- Right end wall of an instrument's rear tower; it carries one hinge of the hood. 200 a year.
- Datum: hinge axis; y rearward, z up, in mm.
- Closes a 1.52 mm steel shell with inside corners at (-81.5, -155.9), (-81.5, -13.5), (-40.4, -13.5), (-10.4, 16.5), (10.4, 16.5), (64.5, -37.6).
- Stands on the deck at z -155.9. Deck threads M4 at y -56 and 16, 17 mm in from the wall's outside.
- Rear cover lies at y 64.5; its M4 screws are at z -132 and -62, also 17 mm in.
- Hinge hub 22 mm in diameter; hinge flange fixed by M4 at (±15, -22).
- M8 hood stop at (-72.5, -33.8); 8 mm switch barrel at (-65, -97.5).
- Loads: 10.5 N m from the hinge, and 215 N at the stop when someone pushes the open hood.

This wall takes the hinge's torque and the stop's blow, so I make it stiffer than the shell: 2.66 mm steel, 5.4 times as stiff in bending as 1.52 mm ((2.66 / 1.52)³). It is laser-cut and bent, which suits 200 a year, and powder coated with the shell after welding.

The outline follows the inside of the shell, so the shell locates it for welding. Two 25 mm flanges turn inward. The foot has 4.5 mm holes for the deck screws, and the rear one has holes for M4 clinch nuts that take the cover. The flanges stop short of each other at the lower rear corner, so that both bends can be made.

The hub passes through a 23 mm hole, 0.5 mm clear all round. Pressed-in studs hold the hinge, and 8.3 mm holes take the stop screw and the switch.

The part in build123d (millimetres):

```python
"""Tower end right. y runs from the instrument's front and z from the bench, so the hinge axis lies at y = 596, z = 347."""

import math
from build123d import *

SKIN = 1.52
STEEL = 1.9
FOOT_H, SPACER_H, POST_H = 5, 55, 115
DATUM_T, FRAME_T = 7.94, 4.76
FLOOR = FOOT_H + STEEL
DATUM_UNDER = FLOOR + SPACER_H
DATUM = DATUM_UNDER + DATUM_T
FRAME_UNDER = DATUM + POST_H
FRAME = FRAME_UNDER + FRAME_T
DECK = FRAME + SKIN
BEND_R = 2
CLINCH_M4 = 5.4
TOWER_Y = 513
TOWER_BACK = 662
TOWER_Z = 335
PIVOT_Y = 596
PIVOT_Z = 347
RIDGE_HALF, RIDGE_Z = 11, 365  # the roof over the hinges
TOWER_EAVE = RIDGE_Z - (TOWER_BACK - PIVOT_Y - RIDGE_HALF)
TOWER_FOOT_SCREWS, TOWER_BACK_SCREWS, TOWER_FLANGE, TOWER_SCREW, END_T = (540, 612), (215, 285), 25, 17, 2.66
HINGE_HUB = 22
HINGE_STUDS = [(-15, -22), (15, -22)]
HOOD_STOP_R = 80
HOOD_STOP_ANGLE = 205
HOOD_SENSOR = (-65, -97.5)
CUT = Mode.SUBTRACT
LOW = (Align.CENTER, Align.CENTER, Align.MIN)
FRONT_VIEW, SIDE_VIEW = Plane.XZ, Plane.YZ  # sketches in x, z (normal -y) and in y, z (normal +x)


def polar(r, degrees, centre=(0, 0)):
    return centre[0] + r * math.cos(math.radians(degrees)), centre[1] + r * math.sin(math.radians(degrees))


def around(centre, points):
    return [(centre[0] + x, centre[1] + y) for x, y in points]


def tan(degrees):
    return math.tan(math.radians(degrees))


def outline(corners, plane=Plane.XY):
    """A sketch through corners (u, v), each rounded by a third number if it has one."""
    with BuildSketch(plane) as sketch:
        with BuildLine():
            ends = []
            for k, corner in enumerate(corners):
                at, radius = Vector(*corner[:2]), corner[2] if len(corner) > 2 else 0
                back, on = ((Vector(*corners[(k + step) % len(corners)][:2]) - at).normalized() for step in (-1, 1))
                half = math.acos(max(-1, min(1, back.dot(on)))) / 2
                ends.append((at + back * (radius / math.tan(half)), at + on * (radius / math.tan(half))))
                if radius:
                    ThreePointArc(ends[-1][0], at + (back + on).normalized() * (radius / math.sin(half) - radius), ends[-1][1])
            for (_, start), (end, _) in zip(ends, ends[1:] + ends[:1]):
                if (end - start).length > 1e-6:
                    Line(start, end)
        make_face()
    return sketch.sketch


def prism(corners, start, end, plane=Plane.XY, mode=Mode.ADD):
    """An outline extruded from start to end along the plane's normal."""
    extrude(outline(corners, plane.offset(start)), amount=end - start, dir=plane.z_dir, mode=mode)


def rounds(d, places, start, end, plane=Plane.XY, mode=Mode.ADD):
    with Locations(*[plane.location * Location((u, v, min(start, end))) for u, v in places]):
        Cylinder(d / 2, abs(end - start), align=LOW, mode=mode)


def holes(d, places, start, end, plane=Plane.XY):
    rounds(d, places, start, end, plane, CUT)


def folded(path, t, start, end, plane):
    """Bent sheet: path is one face of it, as (u, v) with the inner radius at each bend; the metal lies to its left."""
    near, far = [], []
    for k, corner in enumerate(path):
        at = Vector(*corner[:2])
        ways = [(Vector(*b[:2]) - Vector(*a[:2])).normalized() for a, b in zip(path, path[1:])][max(k - 1, 0):k + 1]
        left = [Vector(-w.Y, w.X) for w in ways]
        shifted = at + (left[0] + left[-1]) * (t / (1 + left[0].dot(left[-1])))
        radii = (0, 0) if len(ways) == 1 else (corner[2] + t, corner[2]) if ways[0].cross(ways[1]).Z > 0 else (corner[2], corner[2] + t)
        near.append((at.X, at.Y, radii[0]))
        far.append((shifted.X, shifted.Y, radii[1]))
    prism(near + far[::-1], start, end, plane)


def roof(inset=0):
    """The tower's section from the foot of its front wall to its rear eave: y, z."""
    slant = inset * tan(22.5)
    return [(TOWER_Y + inset, DECK), (TOWER_Y + inset, TOWER_Z - inset), (PIVOT_Y - RIDGE_HALF - (RIDGE_Z - TOWER_Z) + slant, TOWER_Z - inset),
            (PIVOT_Y - RIDGE_HALF + slant, RIDGE_Z - inset), (PIVOT_Y + RIDGE_HALF - slant, RIDGE_Z - inset), (TOWER_BACK - inset, TOWER_EAVE - slant)]


def make_tower_end_left():
    """Its outside lies at x = 0; it is welded into the shell."""
    back, bend = TOWER_BACK - SKIN, 2 * END_T + 0.5
    front, ledge, foot, ridge_front, ridge_back, eave = roof(SKIN)
    with BuildPart() as end:
        prism([(front[0], DECK + bend), (*ledge, BEND_R), (*foot, BEND_R + SKIN), (*ridge_front, BEND_R), (*ridge_back, BEND_R), (back - bend, eave[1] + bend), (back - bend, DECK + bend)], 0, END_T, SIDE_VIEW)
        folded([(0, DECK + 10), (0, DECK, END_T + 0.5), (TOWER_FLANGE, DECK)], END_T, -front[0] - 1, -back + bend + 1, FRONT_VIEW)
        folded([(TOWER_FLANGE, back), (0, back, END_T + 0.5), (0, back - 10)], END_T, DECK + bend + 1, TOWER_EAVE - 5, Plane.XY)
        holes(4.5, [(TOWER_SCREW, y) for y in TOWER_FOOT_SCREWS], DECK, DECK + END_T)
        holes(CLINCH_M4, [(TOWER_SCREW, z) for z in TOWER_BACK_SCREWS], -back, -back + END_T, FRONT_VIEW)
        holes(HINGE_HUB + 1, [(PIVOT_Y, PIVOT_Z)], 0, END_T, SIDE_VIEW)
        holes(8.3, around((PIVOT_Y, PIVOT_Z), [HOOD_SENSOR, polar(HOOD_STOP_R, HOOD_STOP_ANGLE)]), 0, END_T, SIDE_VIEW)
        holes(4, around((PIVOT_Y, PIVOT_Z), HINGE_STUDS), 0, END_T, SIDE_VIEW)  # self-clinching studs M4
    return end.part


left = make_tower_end_left()
with BuildPart() as end:
    add(left)
    mirror(about=Plane.YZ, mode=Mode.REPLACE)

result = end.part
```
